In a small air-operated vacuum valve, a metal bellows seals the moving stem. Its fixed end needs a ring that closes the valve body; two valves per machine make 40 rings a year.

The body has a recess 44.1 mm across and 4 mm deep, and below it a bore of 33 mm, so the ring rests on the ledge between. The actuator is bolted down over it on a plane level with the top of the recess, and presses the ring home metal to metal. The bellows, stainless, 20.5 mm inside and 30 mm outside, is joined gas-tight to the ring's lower face. A return spring 19.5 mm across passes through the middle and must not rub.

Below the ring is vacuum; inside the bellows and above is room air. The ring comes out with the stem when seals are changed.

The joint to the bellows has to be gas-tight, which means a weld, and so the ring is stainless 304. It is turned from bar: 44 mm outside for an easy fit in the recess, and 4 mm thick, so that the actuator lands on it and on the body together.

The bore is 20.5 mm. It continues the inside of the bellows and leaves the spring 0.5 mm all round.

Between ring and body I want a seal that can be replaced. The ledge is only 5.5 mm wide, from 33 to 44 mm, so the groove in the lower face runs from 35 to 41.6 mm, with a narrow land on either side. It is 1.9 mm deep for an O-ring of 2.5 mm cord, which is squeezed by 24% once the faces meet. The cord fills about 78% of the groove, so it has room to spread. Above the groove 2.1 mm of metal remain, backed by the actuator.

The part in build123d (millimetres):

```python
"""Bellows flange."""

from functools import cache
from math import radians, sin, tan
from build123d import *

UP = (0, 0, 1)
RIGHT = (1, 0, 0)
ORIGIN = (0, 0, 0)
CUT = Mode.SUBTRACT
HOUSING_GROOVE = (35, 41.6, 1.9)
VALVE_ZS = (-24, 26)
SEAT_Z = -14
POPPET_T = 6
BELLOWS_FLANGE = (44, 4)
BELLOWS = (20.5, 30, VALVE_ZS[1] - BELLOWS_FLANGE[1] - SEAT_Z - POPPET_T)  # inside, outside, fitted length


def at(x=0, y=0, z=0, way=UP, turn=0):
    """A place whose z points along way and, where way is level, whose y points up; then turned about its z."""
    across = Vector(UP).cross(Vector(way))
    return Location(Plane((x, y, z), x_dir=across if across.length > 1e-9 else RIGHT, z_dir=way)) * Rot(0, 0, turn)


def oblong(xs, ys, r=0):
    return [(xs[0], ys[0], r), (xs[1], ys[0], r), (xs[1], ys[1], r), (xs[0], ys[1], r)]


def outline(corners):
    """A sketch through corners (x, y) or (x, y, radius)."""
    stations = []
    for k, corner in enumerate(corners):
        here, r = Vector(corner[:2]), corner[2] if len(corner) > 2 else 0
        back, on = ((Vector(other[:2]) - here).normalized() for other in (corners[k - 1], corners[(k + 1) % len(corners)]))
        half = radians(back.get_angle(on)) / 2
        stations.append([here + back * (r / tan(half)), here + (back + on).normalized() * (r / sin(half) - r), here + on * (r / tan(half))] if r else [here])
    with BuildSketch() as sketch:
        with BuildLine():
            for before, station in zip(stations[-1:] + stations, stations):
                if (station[0] - before[-1]).length > 1e-6:
                    Line(before[-1], station[0])
                if len(station) == 3:
                    ThreePointArc(*station)
        make_face()
    return sketch.sketch


def lathe(profile, place=Location(), mode=Mode.ADD, arc=360):
    """Revolves corners (r, z) about the z of place."""
    revolve(place * Rot(90, 0, 0) * outline(profile), axis=Axis(place.position, Plane(place).z_dir), revolution_arc=arc, mode=mode)


def rod(d, starts, length, way=UP, mode=Mode.ADD):
    with Locations(*[at(*start, way) for start in (starts if isinstance(starts, list) else [starts])]):
        Cylinder(d / 2, length, align=(Align.CENTER, Align.CENTER, Align.MIN), mode=mode)


def drill(d, starts, depth, way=UP):
    rod(d, starts, depth, way, CUT)


def tube(d, wall, start, length, way=UP):
    rod(d, start, length, way)
    drill(d - 2 * wall, start, length, way)


def face_groove(groove, way=UP, z=0):
    inside, outside, depth = groove
    lathe(oblong((inside / 2, outside / 2), (0, depth)), at(0, 0, z, way), CUT)


@cache
def make_bellows_flange():
    d, t = BELLOWS_FLANGE
    with BuildPart() as piece:
        tube(d, (d - BELLOWS[0]) / 2, ORIGIN, t)
        face_groove(HOUSING_GROOVE)
    return piece.part


result = make_bellows_flange()
```
